- Keeps a rubber-like stop block and its two steel end plates down in an open pocket of a robot's base.
- Datum: the base's vertical axis; x runs through the pocket's middle. The pocket spans x 46.5 to 74.5 and y ±15; the block starts at x 50.5, the end plates at x 49.5.
- The flat top round the pocket reaches y ±27 and begins at radius 48, where a bore for the reducer ends it.
- A Ø10 stop pin travels at radius 63 in a 12 mm groove, which must stay open.
- The pin's boss sweeps by 6 mm above the flat top.
- It carries only the block's tendency to rise when squeezed.
- One per robot, 500 a year.

Only a narrow band is free, between the reducer's bore at radius 48 and the pin's groove, which starts at radius 57. A curved strap 8 mm wide on a radius of 52.5 fits it, with 0.5 mm to spare on each side. It still covers 5 to 6 mm of the block and of both end plates.

The two M3 screws stand 24° to each side, at y ±21.4, where the threads keep nearly 5 mm of metal to the pocket. Height decides the thickness: 2 mm of strap and a 3 mm cap head leave 1 mm under the passing boss.

It is flat, so I laser-cut it from DC01 sheet, tumble it to take off the burrs and zinc-plate it.

The part in CadQuery (millimetres):

```python
"""Buffer strap."""

import math
import cadquery as cq

CLEAR = {2.5: 2.9, 3: 3.4, 4: 4.5, 5: 5.5, 8: 9}
STRAP_R, STRAP_W, STRAP_T, STRAP_ANGLE = 52.5, 8, 2, 24


def polar(r, angle, about=(0, 0)):
    return about[0] + r * math.cos(math.radians(angle)), about[1] + r * math.sin(math.radians(angle))


STRAP_SCREWS = [polar(STRAP_R, s * STRAP_ANGLE) for s in (-1, 1)]


def arc_slot(about, r, start, end, width):
    inner, outer, middle = r - width / 2, r + width / 2, (start + end) / 2
    start_tip = polar(width / 2, start - 90, polar(r, start, about))
    end_tip = polar(width / 2, end + 90, polar(r, end, about))
    return (
        cq.Workplane("XY")
        .moveTo(*polar(outer, start, about))
        .threePointArc(polar(outer, middle, about), polar(outer, end, about))
        .threePointArc(end_tip, polar(inner, end, about))
        .threePointArc(polar(inner, middle, about), polar(inner, start, about))
        .threePointArc(start_tip, polar(outer, start, about))
        .close()
    )


strap = (
    arc_slot((0, 0), STRAP_R, -STRAP_ANGLE, STRAP_ANGLE, STRAP_W)
    .pushPoints(STRAP_SCREWS)
    .circle(CLEAR[3] / 2)
    .extrude(STRAP_T)
)

result = strap
```
